A drone's battery is held down at one end by a flat latch that turns on a post. We need the post.

Datum: the latch's pivot axis where it meets the deck, x toward the battery. The latch's underside turns 30 mm above the deck. Its pivot is a shoulder screw with a 7 mm long M5 thread. The latch reaches 29.5 mm toward the battery and 22 mm the other way, and is 20 mm wide. A 3 mm sprung pin in the latch, at x = -14, drops up to 3.5 mm into the post when shut. The battery's face stands at x = 20.5. Two M5 screws come up through the deck at x = -9 and 7, with 10 mm of thread.

At 3 g the battery pulls the latch up with 150 N, about 25 mm from the pivot. Opened at every battery change. 600 a year.

When the battery lifts the latch's nose, the latch tips about its tail. The post therefore reaches back as far as the tail, to x = -22, and supports it there. The pivot screw sees about 150 x (25 + 22) / 22 = 320 N, light work for an M5 thread 9 mm deep. Toward the battery the post ends at x = 12, which leaves 8.5 mm for lowering the pack.

It is a plain block, 34 x 14 x 30 mm, milled from 6061-T6 bar in two set-ups and anodised. Rounded upright corners of 3 mm keep it from catching hands and batteries.

The pin's hole is 3.2 mm wide and 6 mm deep, so the pin enters easily and dirt has somewhere to go. The two screws from below sit 16 mm apart lengthwise, in line with the pull, and stop the post from turning when the latch is worked.

At the two front batteries the post stands over a cross-braced window in the deck. With the window's outermost triangle open, the screw at x = -9 would come up with its middle 5.6 mm from the nearest metal, so its 9.5 mm head would bear on nothing and the post would hang on one screw, free to turn and tip. The deck's designer is therefore asked to leave that triangle, 61 mm along the drone and 45 mm across, uncut on both sides, which adds about 7 g a side. The other screw comes up in a brace 14 mm wide, so both heads then bear all round, and the same post serves all four batteries.

The model, in CadQuery:

```python
"""Latch post."""

import cadquery as cq

PLUNGER_PIN = 3
LATCH_PIN_X = -14
LATCH_POST_X, LATCH_POST_W, LATCH_POST_H, LATCH_SCREW_X = (-22, 12), 14, 30, (-9, 7)  # from the latch's pivot
PITCH = {3: 0.5, 4: 0.7, 5: 0.8, 6: 1, 8: 1.25}
# z points into the material
TOP = cq.Workplane(cq.Plane(origin=(0, 0, LATCH_POST_H), xDir=(1, 0, 0), normal=(0, 0, -1)))
BOTTOM = cq.Workplane("XY")


def drill(body, face, d, depth, places):
    return body.cut(face.pushPoints(places).circle(d / 2).extrude(depth))


def tap(body, face, d, depth, places):
    body = drill(body, face, d, depth, places)
    return drill(body, face, d - PITCH[d], depth + 3 * PITCH[d], places)


post = (
    cq.Workplane("XY")
    .center(sum(LATCH_POST_X) / 2, 0)
    .rect(LATCH_POST_X[1] - LATCH_POST_X[0], LATCH_POST_W)
    .extrude(LATCH_POST_H)
    .edges("|Z")
    .fillet(3)
)
post = tap(post, TOP, 5, 9, [(0, 0)])
post = drill(post, TOP, PLUNGER_PIN + 0.2, 6, [(LATCH_PIN_X, 0)])
post = tap(post, BOTTOM, 5, 12, [(x, 0) for x in LATCH_SCREW_X])

result = post
```
